Housing for a small brushless motor that hangs under a servo's gear deck. Heights in mm from the back of the motor's rear cap.
- Stator Ø14.96, heights 6.3 to 12.8, bonded in; its coils reach height 14.0 within Ø13.8. A Ø1.2 peg on it, at radius 6.3 and 30°, must pass out through the front.
- Front ball bearing 1.5×4×2, heights 14.2 to 16.2, bonded, in line with the stator. A Ø2.4 hub turns in front of it.
- Plastic rear cap: spigot Ø15.08, flange Ø15.8 between heights 0.65 and 1.4, to be held for good. Below the flange its back, Ø14.94, reaches down to height 0.
- Control board under the cap: top at height −0.1, to be kept clear of steel.
- Deck: flat face at height 16, centring hole Ø5.64 and 1.2 deep, two M1.6 screws at ±5.6 on the y axis (the peg's 30° counts from +x), reaching 1.8 below that face.
- Pocket around it: Ø16.8.
- Motor torque 9.1 mN m, 27,000 rpm, vibration, damp air.
- 20,000 a year.

The rotor runs true only if stator and front bearing share an axis, so I turn both seats in one holding. The 15 mm stator bore ends in a step at height 12.8, which sets the stator's depth. Above it the bore narrows to 14.2 mm, still clear of the coils.

The outside is 16.6 mm, giving a 0.8 mm wall and 0.1 mm a side in the pocket. The front is 1.8 mm thick, enough for five turns of M1.6 thread. A 5.6 mm nose centres the motor in the deck and makes room for the end of the bearing. Its 3.1 mm hole clears the hub. A 1.25 mm hole lets the peg through.

At the rear, a thin rim is rolled in over the cap's flange. That needs no screws in a wall that has no room for them, but it does need ductile metal, hence soft C10C steel. The program shows the rim rolled; it is turned straight, 15.9 mm inside and about 0.4 mm longer, so that the cap can go in. Nickel plating keeps off rust.

CAD program (OpenSCAD, mm):

```openscad
// Motor can. Its rim is rolled over the cap's flange; z = 0 is the cap's back

$fn = 96;
eps = 0.01;

BOND = 0.02;
LEAD_IN = 0.3;
FLARE = LEAD_IN * tan(30);
MOTOR_D = 16.6;
MOTOR_L = 16;
MOTOR_FACE = 21.8;
CAN_BORE = 15;
CAN_FRONT = 1.8;
MOTOR_Z = MOTOR_FACE - MOTOR_L;
NOSE_D = 5.6;
NOSE_H = 1;
MOTOR_SCREW_R = 5.6;
MOTOR_SCREW_D = 1.6;
MOTOR_BEARING = [1.5, 4, 2];
MOTOR_BEARING_HOLE = 3.1;
MOTOR_SEAT_D = MOTOR_BEARING[1] + BOND;
CAP_T = 1.4;
RIM_Z = 0.3;  // the cap's back keeps the steel rim off the control board
RIM_T = 0.35;
RIM_BORE = 15.1;
CAP_FLANGE_Z = RIM_Z + RIM_T;
FLANGE_SEAT_D = MOTOR_D - 2 * RIM_T;
STATOR_Z = 12.1;
STATOR_L = 6.5;
STATOR_STEP_D = 14.2;
PEG_HOLE = 1.25;
PEG_R = 6.3;
PEG_ANGLE = 30;
PEG_AT = [PEG_R * cos(PEG_ANGLE), PEG_R * sin(PEG_ANGLE)];

step = STATOR_Z + STATOR_L - MOTOR_Z;
inside = MOTOR_L - CAN_FRONT;
nose = MOTOR_L + NOSE_H;
seat_r = MOTOR_SEAT_D / 2;
seat_top = inside + MOTOR_BEARING[2];

module front_hole(d) {
    translate([0, 0, inside - eps])
        cylinder(d = d, h = CAN_FRONT + 2 * eps);
}

difference() {
    rotate_extrude()
        polygon([
            [RIM_BORE / 2, RIM_Z],
            [MOTOR_D / 2, RIM_Z],
            [MOTOR_D / 2, MOTOR_L - 0.4],
            [MOTOR_D / 2 - 0.4, MOTOR_L],
            [NOSE_D / 2, MOTOR_L],
            [NOSE_D / 2, nose - 0.3],
            [NOSE_D / 2 - 0.3, nose],
            [MOTOR_BEARING_HOLE / 2, nose],
            [MOTOR_BEARING_HOLE / 2, seat_top],
            [seat_r, seat_top],
            [seat_r, inside + LEAD_IN],
            [seat_r + FLARE, inside],
            [STATOR_STEP_D / 2, inside],
            [STATOR_STEP_D / 2, step],
            [CAN_BORE / 2, step],
            [CAN_BORE / 2, CAP_T + LEAD_IN],
            [CAN_BORE / 2 + 0.1, CAP_T],
            [FLANGE_SEAT_D / 2, CAP_T],
            [FLANGE_SEAT_D / 2, CAP_FLANGE_Z],
            [RIM_BORE / 2, CAP_FLANGE_Z]
        ]);

    for (side = [-1, 1])
        translate([0, side * MOTOR_SCREW_R, 0])
            front_hole(MOTOR_SCREW_D);

    // The stator's peg passes through the front
    translate(PEG_AT)
        front_hole(PEG_HOLE);
}
```
